- Covers the dust well of a small floor-cleaning robot and comes right off for emptying. Little air may leak in.
- Datum: body centre at floor level, y to the rear, z up.
- It continues the front deck: edge at y = -15.5, top at z 48, outline radius 70.7. It rests on a ledge at z 44.
- Well mouth in the ledge: x ±37, y -11.5 to 63.5, corner radii 8 in front and 22 behind.
- Front deck's edge: two windows 11 wide at x ±42, open to y -18.5, under a skin whose underside is at z 46.6.
- Ledge, 18° to each side of the rear: two slots, 8.8 wide at their lower end. The outer wall ends at radius 70.9, z 36.5; the inner is at 68.5.
- Fingernail room at the rear centre, 20 wide.
- A hand presses with 50 N; opening takes 5 to 15 N.
- 200,000 a year.

The lid has to come off by fingernail yet stay shut in use, so I hook it in front and snap it behind. Two tabs, 10 wide and 1.2 thick, slide under the deck's skin with 0.2 of room. Two catches bend inward at the rear, with barbs that reach 0.7 under the slots' walls. Each arm is about 1.15 thick and 10.7 long to its barb, so the strain is 3 × 1.15 × 0.7 / (2 × 10.7²), about 1%, which ABS takes repeatedly. The barbs' upper faces slope, so a pull releases them; I expect 7 to 10 N, to be tested.

It is injection moulded with a 1.4 skin. Tabs and barbs stand outside the outline, so the mould needs no slides. A lip reaches 1.4 into the well's mouth and replaces a gasket. Two ribs beside the well reach down to the ledge and carry the hand's load there; two low ones stiffen the span. The skirt is cut away over 20 mm for the nail.

CAD program (CadQuery, mm):

```python
"""Lid."""

from math import radians, sqrt, tan
import cadquery as cq

DRAFT = 1
WALL = 1.4
THIN = 1.2
GAP = 0.2
BODY_R = 80
GROOVE_Z = 44
DECK_R = 70.7
DECK_Z = 48
DECK_DRAFT = 3
DECK_EDGE = 0.8
SEAM_Y = -15.5
SEAM_GAP = 0.3
RECESS_W = 20
TOP_UNDER_Z = GROOVE_Z - WALL
DECK_UNDER_Z = DECK_Z - WALL
WELL_X = 37
WELL_FRONT_Y = -11.5
WELL_REAR_Y = 63.5
WELL_FRONT_R = 8
WELL_REAR_R = 22
TAB_X = 42
TAB_W = 10
CATCH_W = 8
CATCH_T = 1.1
CATCH_Z = 36.5
CATCH_BARB = 0.7
CATCH_ANGLE = 18  # to each side of the finger recess
CATCH_HOLD = 50
CATCH_TIP_Z = CATCH_Z - 3.2
CATCH_Y = DECK_R
KEEPER_Y = CATCH_Y + GAP
TAB_Z = (DECK_UNDER_Z - GAP - THIN, DECK_UNDER_Z - GAP)
TAB_Y = SEAM_Y - 2.6
LID_RIB_Z = DECK_UNDER_Z - 1.5


def lean(height, angle=DRAFT):
    return abs(height) * tan(radians(angle))


def patch(x0, x1, y0, y1):
    return cq.Workplane("XY").center((x0 + x1) / 2, (y0 + y1) / 2).rect(abs(x1 - x0), abs(y1 - y0))


def prism(sketch, z0, z1, draft=DRAFT):
    """Extrudes the sketch from z0 to z1, narrowing on the way by the draft."""
    solid = sketch.extrude(abs(z1 - z0), taper=draft)
    if z1 < z0:
        solid = solid.mirror("XY")
    return solid.translate((0, 0, z0))


def lid_outline(inset):
    """The lid behind the seam."""
    r, y = DECK_R - inset, SEAM_Y + inset
    x = sqrt(r**2 - y**2)
    return cq.Workplane("XY").moveTo(x, y).threePointArc((0, r), (-x, y)).close()


def well_outline(grow=0):
    sketch = (
        cq.Sketch()
        .rect(2 * (WELL_X + grow), WELL_REAR_Y - WELL_FRONT_Y + 2 * grow)
        .vertices("<Y")
        .fillet(WELL_FRONT_R + grow)
        .reset()
        .vertices(">Y")
        .fillet(WELL_REAR_R + grow)
        .reset()
    )
    return cq.Workplane("XY", origin=(0, (WELL_FRONT_Y + WELL_REAR_Y) / 2, 0)).placeSketch(sketch)


def at_catches(solid):
    """A solid made at the very rear, turned to each of the lid's two catches."""
    return [solid.rotate((0, 0, 0), (0, 0, 1), side * CATCH_ANGLE) for side in (1, -1)]


def deck_part(y):
    """The solid deck behind the seam, with its rounded edges."""
    top = y + lean(DECK_Z - GROOVE_Z)
    side = (
        cq.Workplane("YZ")
        .polyline([(y, GROOVE_Z), (BODY_R, GROOVE_Z), (BODY_R, DECK_Z + 1), (top + 0.4, DECK_Z + 1), (top + 0.4, DECK_Z + 0.1), (top, DECK_Z - 0.3)])
        .close()
        .extrude(BODY_R, both=True)
    )
    return (
        cq.Workplane("XY", origin=(0, 0, GROOVE_Z))
        .circle(DECK_R)
        .extrude(DECK_Z - GROOVE_Z, taper=DECK_DRAFT)
        .faces(">Z")
        .edges()
        .fillet(DECK_EDGE)
        .intersect(side)
    )


def lid_catch():
    """An arm of about 3 N/mm with a 30 degree lead-in; the pair lets go at 7 to 10 N."""
    back, barb, root = CATCH_Y - CATCH_T, KEEPER_Y + CATCH_BARB, CATCH_Z + GAP / tan(radians(CATCH_HOLD))
    crest = CATCH_Z - CATCH_BARB / tan(radians(CATCH_HOLD))
    hook = [(back - 0.2, DECK_UNDER_Z), (back, CATCH_TIP_Z), (CATCH_Y - 0.3, CATCH_TIP_Z), (barb, crest - 0.4), (barb, crest), (CATCH_Y, root), (CATCH_Y - 0.1, DECK_UNDER_Z)]
    return (
        cq.Workplane("YZ")
        .polyline(hook)
        .close()
        .extrude(CATCH_W / 2, both=True)
        .intersect(prism(patch(-CATCH_W / 2, CATCH_W / 2, back - 2, barb + 2), DECK_UNDER_Z, CATCH_TIP_Z - 1))
    )


def make_lid():
    front = SEAM_Y + SEAM_GAP
    lid = deck_part(front)
    lid = lid.cut(prism(lid_outline(WALL + 0.1), GROOVE_Z, DECK_UNDER_Z, DECK_DRAFT))

    # Nail notch, and a catch to each side of it
    nail_notch = prism(patch(-RECESS_W / 2, RECESS_W / 2, DECK_R - 4, DECK_R + 1), GROOVE_Z, DECK_UNDER_Z, DECK_DRAFT)
    catch_notch = prism(patch(-CATCH_W / 2 - 1.2, CATCH_W / 2 + 1.2, DECK_R - 4, DECK_R + 1), GROOVE_Z, DECK_UNDER_Z, DECK_DRAFT)
    for notch in (nail_notch, *at_catches(catch_notch)):
        lid = lid.cut(notch)
    for catch in at_catches(lid_catch()):
        lid = lid.union(catch)

    # Tabs, sealing lip and ribs
    for x in (-TAB_X, TAB_X):
        tab = (
            cq.Workplane("XY", origin=(x, TAB_Y, TAB_Z[0]))
            .box(TAB_W, front + 1 - TAB_Y, THIN, centered=(True, False, False))
            .edges("|Z")
            .fillet(0.5)
        )
        lid = lid.union(tab)
    lip = prism(well_outline(-0.1), DECK_UNDER_Z, TOP_UNDER_Z, 2)
    lip = lip.cut(prism(well_outline(-1.3), TOP_UNDER_Z, DECK_UNDER_Z))
    for y in (12, 36):
        lip = lip.union(prism(patch(-WELL_X + 0.6, WELL_X - 0.6, y - 0.5, y + 0.5), DECK_UNDER_Z, LID_RIB_Z))
    lid = lid.union(lip)

    # Two ribs stand beside the well and carry a hand on the lid
    for side in (1, -1):
        lid = lid.union(prism(patch(side * (WELL_X + 1.5), side * (WELL_X + 2.6), WELL_FRONT_Y, WELL_REAR_Y - 14), DECK_UNDER_Z, GROOVE_Z))
    return lid


result = make_lid()
```
